- Leads a servo's cable out through the case wall, holds it there and keeps it from kinking at the edge.
- Cable: three 1.2 mm cores side by side, 3.6 x 1.2 mm.
- Datum: outer face of the wall, on the cable's axis. The wall is 1.2 mm thick.
- The opening is a notch, 5.2 mm wide at its floor and widening 3° a side. Its floor is 1.4 mm below the axis. A second case part closes it 1.4 mm above the axis, and the case screws pull the two together.
- Room: 7 mm outside the wall, 6 mm inside, 10 mm across.
- The cable is bent and tugged by hand, indoors.
- 50,000 a year.

The closing case can do the clamping if the grommet is soft and a little too tall. So it is TPE, with a neck 3.2 mm high in a 2.8 mm opening. The 0.4 mm of squeeze presses it onto the cable, whose slot is already 0.1 mm tight both ways.

A flange on each side of the wall, 6.8 x 4.5 mm and 1 mm thick, stops it from pulling through. The neck between them is 1.3 mm long, 0.1 more than the wall, so it drops into the notch freely.

Outside, a tail tapers from 6.0 x 3.8 to 4.7 x 2.5 mm and ends 5.3 mm from the wall. It gets more supple toward its tip, which spreads the bend along the cable. It is moulded with the parting along its length, and a slide forms the slot.

CAD program (build123d, mm):

```python
"""Grommet. Along z from the case's outer face; the flat lead lies along x."""

from build123d import *

WALL = 1.2
END_PLAY = 0.1
GROMMET_NECK, GROMMET_FLANGE, GROMMET_FLANGE_T = (5.2, 3.2), (6.8, 4.5), 1.0
GROMMET_ROOT, GROMMET_TIP, GROMMET_L = (6.0, 3.8), (4.7, 2.5), 5.3
CORE_D = 1.2
LEAD_GRIP = 0.1
LEAD_SLOT = (3 * CORE_D - LEAD_GRIP, CORE_D - LEAD_GRIP)


def level(z):
    return Plane.XY.offset(z)


with BuildPart() as grommet:
    with BuildSketch(level(-WALL - END_PLAY)):
        RectangleRounded(*GROMMET_NECK, 0.3)
    extrude(amount=WALL + END_PLAY)
    with BuildSketch(Plane.XY, level(-WALL - END_PLAY - GROMMET_FLANGE_T)):  # flanges
        RectangleRounded(*GROMMET_FLANGE, 0.5)
    extrude(amount=GROMMET_FLANGE_T)
    with BuildSketch(level(GROMMET_FLANGE_T)):
        RectangleRounded(*GROMMET_ROOT, 0.4)
    with BuildSketch(level(GROMMET_L)):
        RectangleRounded(*GROMMET_TIP, 0.4)
    loft(ruled=True)
    with BuildSketch():
        SlotOverall(*LEAD_SLOT)
    extrude(amount=GROMMET_L, both=True, mode=Mode.SUBTRACT)

result = grommet.part
```
